Two of these links turn a piston's push into the closing of two gripper fingers. Taking the yoke pin as datum, the finger's pin lies 14 mm away along the link. Both pins are hardened 4 mm m6 dowels, and the link must turn freely on them.

At the yoke end, both links share one pin and one fork 4.2 mm wide, whose floor is 4 mm from the pin. The angle between the links goes from 89 degrees at rest to 154 degrees with the jaws closed. At the finger end the link has a 4.2 mm fork to itself. Both links should be the same part.

The worst push along one link is 360 N, at two cycles a second for millions of cycles. The joints are greased at assembly and seldom afterwards. Yearly need: 3,000.

Small eyes, little grease and millions of swings call for a hard material, so the link is laser cut from 450 HB wear plate and needs no hardening. Facing on the mill brings it to 4 mm, which leaves 0.2 mm of play in the finger's fork.

The yoke eye is halved to 2 mm. A second link, turned round, laps over it, so both push in one plane and one part number serves both sides. The step lies 3.8 mm from the pin and clears the other link's 3.5 mm radius by 0.3 mm. The same radius clears the fork's floor by 0.5 mm.

Both holes are reamed to 4.04 mm to run on the dowels. After its countersink the halved eye bears on 1.8 mm, so 360 N gives 360 / (4 × 1.8) = 50 MPa.

CAD program (CadQuery, mm):

```python
"""Link. Lies flat, its yoke eye at the origin. That eye is halved, so that both links share one pin and one plane."""

import cadquery as cq

BREAK = 0.2
LINK_L = 14
LINK_R = 3.5
LINK_T = 4
LAP_L = 3.8
LAP_T = 2
PIN_D = 4
RUN_D = PIN_D + 0.04
ON_BASE = (True, True, False)


def link_outline():
    return cq.Workplane("XY").center(LINK_L / 2, 0).slot2D(LINK_L + 2 * LINK_R, 2 * LINK_R)


lap = cq.Workplane("XY", origin=(0, 0, LAP_T)).box(2 * LAP_L, 2 * LINK_L, LINK_T, centered=ON_BASE)

link = link_outline().extrude(LINK_T).cut(lap)
link = (
    cq.Workplane("XY")
    .add(link)
    .pushPoints([(0, 0, LAP_T), (LINK_L, 0, LINK_T)])
    .cskHole(RUN_D, RUN_D + 2 * BREAK, 90)
)

result = link
```
